A gripper is delivered with its two front air ports shut. The user may take the closures out to fit hoses, and put them back later, so they must survive a key many times.

Each port is an M3 thread in a flat aluminium face. The first 0.7 mm is opened to 3.2 diameter, and full thread runs to 3.95 deep. A polyamide washer, 5.5 outside, 3.2 inside and 0.5 thick, seals on the face. Pressure is 6.5 bar, tightening torque 0.3 N m, and the user has a 2 mm hexagon key. Up to 3.5 mm may stand out from the face, washer included. The hall is dry, but hands touch the part. We need 3,000 a year.

Pressure hardly loads this part: 0.65 MPa on the washer's 5.5 mm circle is 15 N. The key decides instead. The socket is only 1.1 deep, so it is broached in 42CrMo4, which is then quenched and tempered against rounding. Nickel plating protects it from hands.

It is turned from bar. The head is 6.4 across, so it covers the whole washer, and 1.7 high; with the washer it stands 2.2 out of the face. A drilled hole runs a little deeper than the hexagon and gives the broach's chips somewhere to go. A countersink guides the key in.

The shank is 3.7 long. The washer takes 0.5 and the port's plain mouth 0.7, which leaves 2.5 in the thread, including a 0.3 chamfer. The tip ends 3.2 deep, short of the end of the thread at 3.95, so the head always seats first.

The part in build123d (millimetres):

```python
"""Port plug."""

from math import radians, tan
from build123d import *

M3 = 3
DRILL_POINT = 140
EDGE = 0.2
PLUG_D, PLUG_HEAD, PLUG_EDGE, PLUG_HEX, PLUG_SINK = 6.4, 1.7, 0.3, 2.03, 2.8
PLUG_SHANK, PLUG_SOCKET = 3.7, 1.1


def facing_up(z):
    return Plane.XY.offset(z)


def point_length(d):
    """Height of a drill's cone."""
    return d / 2 / tan(radians(DRILL_POINT / 2))


def turned(profile):
    """The solid swept by an outline of (radius, z) about Z."""
    with BuildPart() as solid:
        with BuildSketch(Plane.XZ):
            with BuildLine():
                Polyline(*profile, close=True)
            make_face()
        revolve(axis=Axis.Z)
    return solid.part


def hole(*steps, sink=0, point=False):
    """The room of a hole from z = 0 down: steps of (diameter, depth), a 90 degree countersink, a drill's point."""
    r = steps[0][0] / 2
    profile = [(0, 0), (sink / 2, 0), (r, r - sink / 2)] if sink else [(0, 0), (r, 0)]
    for (d, depth), (below, _) in zip(steps, (*steps[1:], (0, 0))):
        profile += [(d / 2, -depth), (below / 2, -depth - (point_length(d) if point and not below else 0))]
    return turned(profile)


with BuildPart() as plug:
    Cylinder(PLUG_D / 2, PLUG_HEAD, align=(Align.CENTER, Align.CENTER, Align.MIN))
    Cylinder(M3 / 2, PLUG_SHANK, align=(Align.CENTER, Align.CENTER, Align.MAX))
    ends = plug.edges().filter_by(GeomType.CIRCLE).sort_by(Axis.Z)
    chamfer([ends[0], ends[-1]], PLUG_EDGE)
    with Locations((0, 0, PLUG_HEAD)):
        add(hole((round(PLUG_HEX), PLUG_SOCKET + EDGE), sink=PLUG_SINK, point=True), mode=Mode.SUBTRACT)
    with BuildSketch(facing_up(PLUG_HEAD)):
        RegularPolygon(PLUG_HEX / 2, 6, major_radius=False)
    extrude(amount=-PLUG_SOCKET, mode=Mode.SUBTRACT)

result = plug.part
```
